Users of a small slide want to shift its position sensors along the stroke. This part carries them along one side of the frame.
- Frame side: flat, 31 mm from the centre line, top edge 39 mm above the bed; three M3 threads at 77 mm pitch, 31.5 mm up, the middle one 82 mm from the end plate.
- Lengthwise room: 165 mm, from the frame's motor-end face to an end plate.
- The carriage's wings pass 40 mm above the bed.
- Sensors: slot centre 46.8 mm from the centre line, seat 30.5 mm up, each on its own carrier. The carrier needs at least 3 mm of metal between sensor and this part.
- Carriers slide on from the motor end, lock anywhere with a screw driven from the open side, and must not lift or turn.
- Load: a plug being pulled by hand.
- Quantity: 600 a year. Dry indoor use.

Carriers that lock anywhere call for one constant section, so this is a 6063-T6 extrusion, 164 mm long.

A back 3 mm thick and 16 mm high lies on the frame. Its top is level with the frame at 39 mm, 1 mm under the wings. A ledge 4 mm thick reaches out 7.5 mm, with its top at 27 mm; that leaves 3.5 mm for the carrier under the sensor.

From the ledge's edge hangs a rim, 2.5 mm thick and 3 mm deep. A carrier can hook behind it, and a screw from the open side squeezes the rim sideways against the hook. A slot in the ledge would need a screw from above or below, where the sensor or the bed is in the way.

The three M3 screws are countersunk, and their sinks end 1.1 mm above the ledge, so carriers slide past them.

The model, in OpenSCAD:

```openscad
// Sensor rail.
//
// x runs along the rail from the middle of its length; y = 0 is the frame's side, 31 mm from the centre line; z = 0 is the ledge's underside, 23 mm above the bed.

$fn = 96;
eps = 0.01;

CLEAR_D = 3.4;  // M3
SINK_D = 6.8;  // countersinks for ISO 10642
BASE_L = 143;
BASE_H = 39;
END_T = 12;  // each end support
COVER_L = BASE_L + 2 * END_T;
END_PLATE_T = 2;
STRIP_T = 3;
STRIP_Z = 23;
STRIP_ROUND = 1.5;
STRIP_CORNER = 0.4;
STRIP_FROM = 1;
STRIP_TO = COVER_L - END_PLATE_T;
STRIP_L = STRIP_TO - STRIP_FROM;
STRIP_SCREW_PITCH = 77;
STRIP_SCREW_Z = 31.5;
LEDGE_W = 7.5;
LEDGE_T = 4;
RIM_T = 2.5;
RIM_H = 3;  // hangs from the ledge's edge; the sensor clamps grip it

function row(count, pitch, middle = 0) =
    [for (i = [0 : count - 1]) middle + (i - (count - 1) / 2) * pitch];

function unit(v) = v / norm(v);

// The arc that rounds a square corner p between its neighbours a and b.
function corner_arc(a, p, b, r, steps = 24) =
    let (u = unit(a - p), v = unit(b - p), c = p + r * (u + v))
    r == 0 ? [p] : [for (i = [0 : steps]) c - r * (v * cos(90 * i / steps) + u * sin(90 * i / steps))];

// A polygon with square corners, each given as [x, y, radius].
module rounded_polygon(corners) {
    n = len(corners);
    p = [for (c = corners) [c[0], c[1]]];
    polygon([
        for (i = [0 : n - 1])
            each corner_arc(p[(i + n - 1) % n], p[i], p[(i + 1) % n], corners[i][2])
    ]);
}

// A countersunk hole down from z = 0.
module countersunk_hole(depth) {
    mouth = (SINK_D - CLEAR_D) / 2;
    translate([0, 0, -depth - eps])
        cylinder(d = CLEAR_D, h = depth + 2 * eps);
    translate([0, 0, -mouth])
        cylinder(r1 = CLEAR_D / 2, r2 = SINK_D / 2 + eps, h = mouth + eps);
}

// A side strip with a ledge, its back at y = 0 and its face toward -y.
module strip_section() {
    height = BASE_H - STRIP_Z;
    reach = STRIP_T + LEDGE_W;
    rounded_polygon([
        [0, 0, STRIP_CORNER],
        [0, height, STRIP_CORNER],
        [-STRIP_T, height, STRIP_ROUND],
        [-STRIP_T, LEDGE_T, 0],
        [-reach, LEDGE_T, STRIP_CORNER],
        [-reach, -RIM_H, STRIP_CORNER],
        [RIM_T - reach, -RIM_H, STRIP_CORNER],
        [RIM_T - reach, 0, STRIP_CORNER]
    ]);
}

STRIP_HOLES = [for (x = row(3, STRIP_SCREW_PITCH)) [x, STRIP_SCREW_Z - STRIP_Z]];  // x, z

difference() {
    rotate([90, 0, 90])
        linear_extrude(height = STRIP_L, center = true)
            strip_section();
    for (p = STRIP_HOLES)
        translate([p[0], -STRIP_T, p[1]])
            rotate([90, 0, 0])
                countersunk_hole(STRIP_T);
}
```
